An air drive turns to and fro through 255° and has to push a roller whose distance from the drive axis keeps changing. You design the arm between them; 300 a year.

Datum: drive axis, z from the machine's base face, x from the axis towards the roller. The drive's hub is 22 mm across and ends at z = 33, with a tenon along x, 5.86 mm wide and 2 mm high. It offers three M4 screw places in a row through the axis, 7.5 mm apart, at 120° to x. The roller is 19 mm in diameter, crowned, spans z = 30 to 41.8 and runs between 33.6 and 70.7 mm out. Peak torque is 3.3 N m, either way.

At both ends of travel a 47 mm pivot stands beside the arm, once on each side, its axis 41.6 mm from the x line and 31.7 mm out. The ends can be set, which brings it as near as 38 mm to the line, 36 mm out. From z = 39.5 up it widens to 55 mm. A slide carriage passes over everything at z = 44. Grease is allowed.

The changing distance calls for a fork. It is open at the end, so the lever can slide on over a roller that is already in place. The roller would wear a soft flank, so I use 16MnCr5, milled, case-hardened and ground in the fork to 19.1 mm. The straight flanks start 31 mm out and the lever ends at 75 mm, which covers the roller's whole run.

The pivot sets the width: 38 − 23.5 leaves 14.5 mm, so the lever is 14 mm to each side. Its fork is only 6 mm thick, up to z = 39, and passes under the pivot's wider head. Round the hub it rises to 43.5 mm to sink the M4 heads.

Each tine is 4.45 × 6 mm. With the roller at 70.7 mm it carries 47 N on a 39.7 mm arm, about 94 MPa.

A 6 mm groove in the back takes the tenon, sets the angle and backs up the screws' grip. It runs out through the lever's round end, 14 mm behind the axis. A closed end 11.8 mm behind the axis, with 2.2 mm corner radii, would meet the tenon's corners and stop the lever 0.45 mm short, and the M4 holes have only 0.25 mm to give.

The model, in build123d:

```python
"""Lever."""

from math import cos, radians, sin
from build123d import *

BREAK = 0.5
ROOT_R = 0.5  # round the floors of the step and the groove
LEVER_BACK = 33
LEVER_ARM_W = 39
LEVER_FRONT = 43.5
LEVER_R, LEVER_L, LEVER_STEP, FORK_W, FORK_ROOT = 14, 75, 5.6, 19.1, 31  # the roller runs 33.6 to 70.7 out in the fork
ROW_ANGLE = 120
ROW_PITCH = 7.5
ROW_SINK_D = 8
ROW_SINK = 4.3
TENON_W = 6
TENON_DEPTH = 2.5
CLEAR = {3: 3.4, 4: 4.5, 5: 5.5, 6: 6.6}


def half_section(points):
    """The sketch of a turned piece, from (radius, z) points."""
    with BuildSketch(Plane.XZ, mode=Mode.PRIVATE) as sketch:
        with BuildLine():
            Polyline(*points, close=True)
        make_face()
    return sketch.sketch


def rim_points(d, lead):
    """The top of a hole's section, with its lead-in."""
    return [(d / 2 + lead, 0), (d / 2, -lead)] if lead else [(d / 2, 0)]


def sunk(d, sink_d, sink, depth, lead=0.0):
    """A counterbored hole down from z = 0."""
    with BuildPart(mode=Mode.PRIVATE) as hole:
        revolve(half_section([(0, 0), *rim_points(sink_d, lead), (sink_d / 2, -sink), (d / 2, -sink), (d / 2, -depth), (0, -depth)]), Axis.Z)
    return hole.part


def hollow(sketch, floor, top):
    """A pocket that rises from its floor to top, with a radius round the floor."""
    with BuildPart(mode=Mode.PRIVATE) as pocket:
        extrude(Pos(0, 0, floor) * sketch, top - floor, dir=(0, 0, 1))
        fillet(rim(pocket, floor), ROOT_R)
    return pocket.part


def cut(hole, places):
    """Takes a hole out of the piece under construction at each place."""
    with Locations(*places):
        add(hole, mode=Mode.SUBTRACT)


def rim(part, z):
    """The outer edges of the flat faces at height z."""
    return [e for f in part.faces().filter_by(Plane.XY).filter_by_position(Axis.Z, z - 0.01, z + 0.01) for e in f.outer_wire().edges()]


ROW = [(k * ROW_PITCH * cos(radians(ROW_ANGLE)), k * ROW_PITCH * sin(radians(ROW_ANGLE))) for k in (-1, 0, 1)]


def lever_outline(fork):
    with BuildSketch(mode=Mode.PRIVATE) as sketch:
        Circle(LEVER_R)
        Rectangle(LEVER_L, 2 * LEVER_R, align=(Align.MIN, Align.CENTER))
        SlotCenterPoint((LEVER_L, 0), (FORK_ROOT, 0), fork, mode=Mode.SUBTRACT)
        fillet(sketch.vertices().group_by(Axis.X)[-1], 2)
    return sketch.sketch


def lever_groove():
    """Takes the hub's tenon, which slides in from the fork, and runs out through the round end."""
    with BuildSketch(mode=Mode.PRIVATE) as sketch:
        Rectangle(2 * LEVER_L, TENON_W)
    return sketch.sketch


def lever_step():
    with BuildSketch(Plane.XY.rotated((0, 0, ROW_ANGLE - 90)), mode=Mode.PRIVATE) as sketch:
        with Locations((LEVER_STEP, 0)):
            Rectangle(2 * LEVER_L, 2 * LEVER_L, align=(Align.MIN, Align.CENTER))
    return sketch.sketch


with BuildPart() as lever:
    extrude(Pos(0, 0, LEVER_BACK) * lever_outline(FORK_W), LEVER_FRONT - LEVER_BACK, dir=(0, 0, 1))
    chamfer(rim(lever, LEVER_FRONT), BREAK)
    add(hollow(lever_step(), LEVER_ARM_W, LEVER_FRONT), mode=Mode.SUBTRACT)
    add(hollow(lever_groove(), LEVER_BACK + TENON_DEPTH, LEVER_BACK), mode=Mode.SUBTRACT)
    cut(sunk(CLEAR[4], ROW_SINK_D, ROW_SINK, LEVER_FRONT - LEVER_BACK), [(*p, LEVER_FRONT) for p in ROW])

result = lever.part
```
